A status light sits on a circuit board inside a servo motor's cover, and a fitter must see it from outside. This piece brings the light through the cover's wall and closes the hole. The datum is the bottom of a counterbore on the wall's inner side.

- Counterbore: 6 mm diameter, 0.6 mm deep.
- Hole from there to the outside: 3.1 mm diameter, 1.4 mm long.
- Board: 2.5 mm from the datum, inward. The light's own height needs about 1 mm of that.
- Outside, 3.1 mm cooling pins stand around the hole at 5.6 mm and more; up to 3 mm of height is free between them.
- It is put in from inside and must keep dust out and not fall through.
- Indoors, at up to 80 °C; 20,000 a year.

Clear, warm and cheap in number: that is injection-moulded polycarbonate.

The shape is a headed pin. The shank is 3 mm across, an easy fit in the 3.1 mm hole, and 2.4 mm long, so its tip stands 1 mm out of the wall and can be seen at an angle. The tip's edge is rounded by 0.6 mm.

The head is 4.6 mm across and 1 mm thick. It can't pass the hole, and it leaves 0.7 mm all round in the counterbore for the adhesive that holds and seals it. Above it, 1.5 mm remain to the board for the light.

The mould parts under the head. From there head and shank taper away, by 2° and 0.5°, and the gate's mark stays on the head's rim, out of the light's way.

The model, in OpenSCAD:

```openscad
// Light pipe. Its head lies in a counterbore of the cover's floor, z = 0.

$fn = 96;

LIGHT_D = 3;
LIGHT_HEAD_D = 4.6;
LIGHT_HEAD_T = 1;
LIGHT_L = 2.4;

HEAD_DRAFT = 2;
PIPE_DRAFT = 0.5;
ROUND_END = 0.6;

// Centre of the round end's arc, tangent to the drafted side and the end face
round_z = -LIGHT_L + ROUND_END;
round_x = LIGHT_D / 2 + round_z * tan(PIPE_DRAFT) - ROUND_END / cos(PIPE_DRAFT);
round_steps = 24;

rotate_extrude()
    polygon(concat(
        [[0, -LIGHT_L]],
        [for (i = [0 : round_steps])
            let (a = -90 + i * (90 - PIPE_DRAFT) / round_steps)
            [round_x + ROUND_END * cos(a), round_z + ROUND_END * sin(a)]],
        [
            [LIGHT_D / 2, 0],
            [LIGHT_HEAD_D / 2, 0],
            [LIGHT_HEAD_D / 2 - LIGHT_HEAD_T * tan(HEAD_DRAFT), LIGHT_HEAD_T],
            [0, LIGHT_HEAD_T]
        ]
    ));
```
